A panel-handling robot tilts its mast with one electric strut, and the 40 mm wide ball eye at each end of that strut turns on a 25 mm pin between two of these supports, which stand 41 mm apart. Measured from the pin's axis, the flat steel wall that carries the support is 45 mm away, and the pin's flange takes two M6 screws, 21 mm to either side of the axis on the line square to the wall. The strut pushes or pulls with up to 25 kN, at up to 43° to that line, on damp and dusty building sites; 160 are needed a year, and all four on a robot should be alike.

Two lugs share the strut's force, so each takes 12.5 kN. I cut them by laser from 15 mm S355 and weld the straight end to the wall. Each pair is drilled and reamed in line after welding, because the weld would pull finished holes apart.

The worst stress is at the weld end, when the strut pulls at 43°. The sideways part, 8.5 kN on 45 mm, bends a section 15 × 64 mm: 37 MPa. The direct pull adds about 10 MPa, so there is ample reserve for the weld. In the hole, 12.5 kN/(25 × 15) makes 33 MPa.

The free end is a half circle of 32 mm radius about the pin, which leaves 19.5 mm of metal above and below the hole. The two M6 holes lie symmetrically on the centre line, so one shape serves left and right at both ends of the strut.

The model, in build123d:

```python
"""Strut lug."""

import math
from build123d import *

Z = Vector(0, 0, 1)
SIDES = (-1, 1)
CUT = Mode.SUBTRACT
STRUT_PIN_D = 25
LUG_R = 32
LUG_T = 15
LUG_REACH = 45
STRUT_SCREW_R = 21


def level(spots, z):
    return [(x, y, z) for x, y in spots]


def outline(*corners, mode=Mode.ADD):
    """A closed outline in the open sketch; a third number rounds that corner."""
    points, edges, ends = [Vector(c[0], c[1]) for c in corners], [], []
    for k, corner in enumerate(corners):
        here, radius = points[k], corner[2] if len(corner) > 2 else 0
        back, on = (points[k - 1] - here).normalized(), (points[(k + 1) % len(points)] - here).normalized()
        half = math.radians(back.get_angle(on)) / 2
        reach = radius / math.tan(half)
        ends.append((here + back * reach, here + on * reach))
        if radius:
            edges.append(Edge.make_three_point_arc(ends[-1][0], here + (back + on).normalized() * (radius / math.sin(half) - radius), ends[-1][1]))
    edges += [Edge.make_line(a[1], b[0]) for a, b in zip(ends, ends[1:] + ends[:1]) if (a[1] - b[0]).length > 1e-6]
    add(Face(Wire.combine(edges)[0]), mode=mode)


def rods(d, spots, way, length, mode=Mode.ADD):
    with Locations(*[Plane(spot, z_dir=way) for spot in spots]):
        Cylinder(d / 2, length, align=(Align.CENTER, Align.CENTER, Align.MIN), mode=mode)


def holes(d, spots, way, depth):
    rods(d, spots, way, depth, CUT)


def through(d, spots, t):
    holes(d, level(spots, 0), Z, t)


with BuildPart() as p:
    with BuildSketch():
        outline((LUG_REACH, -LUG_R), (LUG_REACH, LUG_R), (-LUG_R, LUG_R, LUG_R), (-LUG_R, -LUG_R, LUG_R))
    extrude(amount=LUG_T)
    through(STRUT_PIN_D, [(0, 0)], LUG_T)
    through(6, [(s * STRUT_SCREW_R, 0) for s in SIDES], LUG_T)

result = p.part
```
